The dry heart of a pool robot: this box keeps battery, board and motors at IP68 in 5 m of water. 30,000 a year.

Frame: x from the middle, y rearward, z up.

- Hull pads at z 20; 4.2 mm screws from below at (±117.5, 109.5) and (±117.5, 204.5).
- A drive motor at each end, axis y 116.9, z 90.9, mounting face x ±124.5: 42 mm body, 14 mm pilot, four M4 holes on 35 mm. Its screws enter from the wet side and have 8 mm heads with captive O-rings. Its 8 mm shaft leaves through a bearing 8 × 16 × 5 and two seals 8 × 16 × 5. The hull's notch there is 21.4 mm wide; end flush at x ±152.
- Battery 216 × 70 × 45, centre y 174, underside z 26, lugs' undersides at (±115, 174), z 36, for 3.5 mm screws; it lifts out upward.
- Flat cover at z 132, screwed on; it carries two pump motors, 42 × 55 deep, at (±35, 185.5).

Room: y 79 to 230, x ±148 beside the shaft outlets, less these:

- In front, the hull's tunnel over the brushes, 55.5 mm in radius about y 43.1, z 44.2: the room starts at y 99 up to z 44, and at y 79 only from z 87.
- The brush hood's arms, which leave x ±141 ahead of y 129 and above z 96, save for a saddle in each, 21.4 mm across about the motor's axis, for the shaft outlet.
- At the rear, the basket's guides at x ±40, which reach y 222 up to z 66, and screw towers in the corners beyond x ±136 and y 225.

At 5 m the pressure is 49 kPa. PBT with 30% glass is stiff, takes up little water and can be moulded, so one injection moulding forms tub, motor seats and bearing housings. With 4 mm walls, the floor and front span about 112 mm and see 0.049 × 112²/2/4² = 19 MPa.

The rim has a flange 10.5 mm wide with 22 screw holes outside a groove 3.6 × 2.2 mm. The seal lies inside the screws, so they need none of their own.

Each end has a boss 21 mm across, which fits the hull's notch. Its bore is cored at 15.6 mm and reamed to 16, since bearing and seals need a truer bore than a drafted core gives. A chamfer leads the seals in. Narrow ribs without draft hold each motor square to that bore.

The battery stands on low ribs behind the drive motors, clear to lift out, and its lugs rest on two posts. Outside ribs stiffen the rear wall. Slides at both ends form the motors' pilot seats, bores and screw holes. These holes pass through the wet wall, so each has a flat spot face 9 mm across, on which its screw's O-ring seals.

The part in CadQuery (millimetres):

```python
"""Motor box."""

from math import cos, radians, sin, tan
import cadquery as cq

DRAFT = 1
FINE_DRAFT = 0.6
GAP = 0.3
SIDES = (1, -1)
UP = (0, 0, 1)
DOWN = (0, 0, -1)
OUT = (1, 0, 0)
IN = (-1, 0, 0)


def lean(length, angle=FINE_DRAFT):
    return length * tan(radians(angle))


def polar(centre, radius, angle):
    return centre[0] + radius * cos(radians(angle)), centre[1] + radius * sin(radians(angle))


def both(places):
    """Each place, and its twin on the other side of the robot."""
    return [(side * x, *rest) for x, *rest in places for side in (SIDES if x else (1,))]


FRONT_AXLE = (76, 76)
MODULE = 1.5
PINION_Z = 21
BRIDGE_Z = 37
MOTOR_ANGLE = 20
MOTOR_AXIS = polar(FRONT_AXLE, MODULE * (BRIDGE_Z + PINION_Z) / 2, MOTOR_ANGLE)
HULL_X = 152
FLOOR_SCREWS = both([(117.5, 109.5), (117.5, 204.5)])
BOX_WALL = 4
BOX_CORNER = 7
BOX_COVE = 2
BOX_FLANGE = 10.5
BOX = [(20, 128, 103, 215.2), (55, 128.4, 102.6, 215.6), (80, 128.7, 90.6, 215.9), (132, 129.3, 90, 216.5)]  # z, half width, front, rear
BOX_Z, (BOX_TOP, BOX_X, BOX_FRONT, BOX_REAR) = BOX[0][0], BOX[-1]
GASKET = 1
GROOVE_WIDTH = 3.6
GROOVE = 2.2
GROOVE_COVE = 0.6
BOX_SCREWS = both([(x, y) for x in (0, 40, 80, 118) for y in (BOX_FRONT - 6, BOX_REAR + 6)] + [(BOX_X + 6, y) for y in (100, 135, 171, 206)])
MOTOR_CIRCLE = 35
MOTOR_PILOT = 14
MOTOR_FACE_X = 124.5
MOTOR_PAD_X = 128.5
SEAL_D, SEAL_WIDTH, SEAL_BOSS, SPOT_FACE = 16, 5, 21, 9  # shaft seal 8 x 16 x 5
LEAD_IN = (0.5, 1)
SEAL_X = HULL_X - 2 * SEAL_WIDTH - LEAD_IN[1]
BEARING_WIDTH = 5
BEARING_X = SEAL_X - BEARING_WIDTH
PACK, PACK_Y, PACK_Z, PACK_LUG, PACK_LUG_Z = (216, 70, 45), 174, 26, (14, 20, 4), 36  # behind the drive motors, so that it lifts straight out
PACK_SCREWS = both([((PACK[0] + PACK_LUG[0]) / 2, PACK_Y)])
HARD_PILOT = {2.9: 2.5, 3.5: 3, 4.2: 3.6}  # for each screw size, the hole's diameter at its mouth, in PC and glass-filled PBT


def pin(at, way, d, length, draft=FINE_DRAFT):
    """A boss or a cored hole, d across at its root and narrowing along its way."""
    at, way = cq.Vector(at), cq.Vector(way)
    if draft:
        return cq.Solid.makeCone(d / 2, d / 2 - lean(length, draft), length, at, way)
    return cq.Solid.makeCylinder(d / 2, length, at, way)


def boss(at, way, d, length):
    """A drafted boss, d across at its free end, with its root that far along the way."""
    return pin(cq.Vector(at) + cq.Vector(way) * length, cq.Vector(way) * -1, d + 2 * lean(length), length)


def mouth(at, way, d, lead_in):
    """The chamfer where a hole of diameter d begins."""
    return cq.Solid.makeCone(d / 2 + lead_in[0], d / 2 - lead_in[0], 2 * lead_in[1], cq.Vector(at), cq.Vector(way))


def rib(at, size, height, way=UP, draft=FINE_DRAFT):
    """A drafted block, with that size at its root."""
    tip = [side - 2 * lean(height, draft) for side in size]
    return (
        cq.Workplane(cq.Plane(origin=at, xDir=OUT, normal=way))
        .rect(*size)
        .workplane(offset=height)
        .rect(*tip)
        .loft(ruled=True)
        .val()
    )


def plan(half, front, rear, z, inset=0):
    """A plan view with round corners."""
    x, front, rear, r = half - inset, front + inset, rear - inset, BOX_CORNER - inset
    return (
        cq.Workplane("XY", origin=(0, 0, z))
        .moveTo(r - x, front)
        .hLineTo(x - r)
        .tangentArcPoint((r, r))
        .vLineTo(rear - r)
        .tangentArcPoint((-r, r))
        .hLineTo(r - x)
        .tangentArcPoint((-r, -r))
        .vLineTo(front + r)
        .tangentArcPoint((r, -r))
        .close()
        .val()
    )


def twins(shapes):
    """Features of the right side, and their mirror images on the left."""
    return [*shapes, *(shape.mirror("YZ") for shape in shapes)]


def group(shapes):
    return cq.Workplane("XY").newObject(shapes)


def blunted(room, radius):
    """A cutter with its lowest face rounded off, so that it leaves a cove."""
    return cq.Workplane(obj=room).faces("<Z").edges().fillet(radius)


def box_plan(z, inset=0):
    return plan(BOX_X, BOX_FRONT, BOX_REAR, z, inset)


def box_body(inset):
    return cq.Solid.makeLoft([plan(half, front, rear, z + inset * (k == 0), inset) for k, (z, half, front, rear) in enumerate(BOX)], True)


def box_ring(z, height, width):
    """A band along the box's rim, inside the screws."""
    return cq.Solid.extrudeLinear(box_plan(z, GASKET - width / 2), [box_plan(z, GASKET + width / 2)], cq.Vector(0, 0, height))


def motor_screws(centre):
    return [polar(centre, MOTOR_CIRCLE / 2, 45 + 90 * k) for k in range(4)]


def make_motor_box():
    floor, flange_z = BOX_Z + BOX_WALL - 1, BOX_TOP - BOX_WALL
    flange = cq.Solid.makeLoft([box_plan(BOX_TOP, -BOX_FLANGE), box_plan(flange_z, lean(BOX_WALL, DRAFT) - BOX_FLANGE)], True)
    box = cq.Workplane(obj=box_body(0)).union(cq.Workplane(obj=flange))
    box = box.union(group([rib((x, BOX_REAR, flange_z + 1), (3, 12), 90, DOWN) for x, in both([(22,), (66,), (108,)])]))

    # the hollows under the flange, and those between the ribs and the rear wall
    under = box.edges(
        cq.selectors.BoxSelector((-BOX_X - 2, BOX_FRONT - 2, flange_z - 0.1), (BOX_X + 2, BOX_REAR + 7, flange_z + 0.1), boundingbox=True)
    ).filter(lambda edge: edge.Length() > 4)
    beside = box.edges(
        cq.selectors.BoxSelector((-112, BOX_REAR - 2, BOX_Z + 5), (112, BOX_REAR + 1, flange_z + 0.1), boundingbox=True)
    ).filter(lambda edge: edge.Length() > 4 and abs(edge.tangentAt(0.5).z) > 0.5)
    box = box.newObject(under.vals() + beside.vals()).fillet(BOX_COVE)
    box = box.faces("<Z").edges().fillet(2 * BOX_COVE)

    box = box.union(group([pin((x, y, flange_z + 1), DOWN, 7, 9) for x, y in BOX_SCREWS]))
    # a boss on each end carries the shaft's bearing and its two seals, and lies in the hull's notch
    box = box.union(group(twins([boss((HULL_X, *MOTOR_AXIS), IN, SEAL_BOSS, HULL_X - BOX_X + 2)])))
    box = box.cut(blunted(box_body(BOX_WALL), BOX_COVE))

    # narrow ribs without draft hold each motor square to its shaft's bore
    inner = twins([rib((MOTOR_FACE_X + 1, MOTOR_AXIS[0] + way * y, MOTOR_AXIS[1] + 14), (2, 1.2), 43, DOWN, 0) for y in (8.6, 16) for way in SIDES])
    inner += [pin((x, y, floor), UP, 8.6, 36 - floor) for x, y in FLOOR_SCREWS]
    inner += [pin((x, y, floor), UP, 7.6, PACK_LUG_Z - floor) for x, y in PACK_SCREWS]
    inner += [rib((x, PACK_Y, floor), (2.4, PACK[1] - 4), PACK_Z - floor) for x, in both([(20,), (55,), (85,)])]
    inner += twins([rib((x, PACK_Y - PACK[1] / 2 - GAP - 4, floor), (2.4, 8), 16) for x in (55, 85)])  # these take the pack's weight in a knock
    box = box.union(group(inner))

    sideways = [
        boss((MOTOR_FACE_X - 1, *MOTOR_AXIS), OUT, MOTOR_PILOT + 0.1, BEARING_X - MOTOR_FACE_X + 2),
        pin((BEARING_X, *MOTOR_AXIS), OUT, SEAL_D, HULL_X - BEARING_X, 0),
        mouth((HULL_X, *MOTOR_AXIS), IN, SEAL_D, LEAD_IN),
    ]
    sideways += [pin((x, *at), OUT, d, 8, 0) for at in motor_screws(MOTOR_AXIS) for x, d in ((MOTOR_FACE_X - 1, 4.3), (MOTOR_PAD_X, SPOT_FACE))]
    holes = [pin((x, y, BOX_TOP), DOWN, HARD_PILOT[3.5], 13) for x, y in BOX_SCREWS]
    holes += [pin((x, y, BOX_Z), UP, HARD_PILOT[4.2], 13.4) for x, y in FLOOR_SCREWS]
    holes += [pin((x, y, PACK_LUG_Z), DOWN, HARD_PILOT[3.5], 11) for x, y in PACK_SCREWS]
    box = box.cut(group(twins(sideways) + holes))
    return box.cut(blunted(box_ring(BOX_TOP - GROOVE, GROOVE, GROOVE_WIDTH), GROOVE_COVE))


result = make_motor_box()
```
